If a robot arm's control fails, this part ends the swing of its shoulder or elbow; one is needed at each, 800 a year. It sits on the flat inner face of a cast aluminium cheek, which is 18 mm thick there between radii of 69 and 89 mm from the joint's axis; at the shoulder the reducer's recess cuts into this, and the full thickness starts at 71.5 mm. The next link turns past at 3 mm from the cheek and has a groove for it between radii of 61 and 87 mm, with its floor 13.5 mm from the cheek. The groove's ends strike rubber bumpers on the part's two ends. The elbow must swing 270°, its bumpers take 9° each, and the link needs a solid tongue between the groove's ends. The drive's peak is 330 N m, and impacts are harder.

At a mean radius of 74 mm, 330 N m is 4.5 kN. The elbow's 270°, two bumpers and a little overrun leave about 70° for block and tongue. I give the block 36°, which leaves the tongue nearly as much.

It is a ring sector from 62 to 86 mm radius, 1 mm clear of the groove on both sides. At 12 mm thick it enters the groove by 9 mm and clears the floor by 1.5.

Screws alone could slip under a blow, so two 8 mm dowels at 77 mm radius take the shear: 4,500 / (2 × 50) = 45 MPa. Their holes are reamed to 7.98 mm through cheek and block together, which makes both pins carry but ties each block to its cheek. Two M6 threads between them hold the block down.

S355 plate is tough and laser cuts to this outline. Zinc keeps rust off.

CAD program (OpenSCAD, mm):

```openscad
// Stop block. The joint's axis is z; the face at z = 0 lies on the cheek, and the block reaches down from it.

$fn = 96;

STOP_RADII = [62, 86];
STOP_HALF_ANGLE = 18;
STOP_T = 12;
STOP_SCREWS = [160, [85.5, 94.5]];  // circle and angles
STOP_DOWELS = [154, [77, 103]];
STOP_DOWEL_HOLE = 7.98;

ARC_STEPS = 48;
eps = 0.01;

function polar(radius, angle) = radius * [cos(angle), sin(angle)];

function arc(radius, start, end) =
    [for (i = [0 : ARC_STEPS]) polar(radius, start + (end - start) * i / ARC_STEPS)];

// Places on a bolt circle.
module ring(pcd, angles) {
    for (a = angles)
        translate(polar(pcd / 2, a))
            children();
}

// A hole down through the piece from z = 0, open at both ends.
module bore(d, depth) {
    translate([0, 0, -depth - eps])
        cylinder(d = d, h = depth + 2 * eps);
}

// Part of a ring, between two angles.
module sector(radii, start, end) {
    polygon(concat(arc(radii[1], start, end), arc(radii[0], end, start)));
}

module stop_outline() {
    sector(STOP_RADII, 90 - STOP_HALF_ANGLE, 90 + STOP_HALF_ANGLE);
}

module stop() {
    difference() {
        translate([0, 0, -STOP_T])
            linear_extrude(height = STOP_T)
                stop_outline();
        ring(STOP_SCREWS[0], STOP_SCREWS[1])
            bore(6, STOP_T);
        ring(STOP_DOWELS[0], STOP_DOWELS[1])
            bore(STOP_DOWEL_HOLE, STOP_T);
    }
}

stop();
```
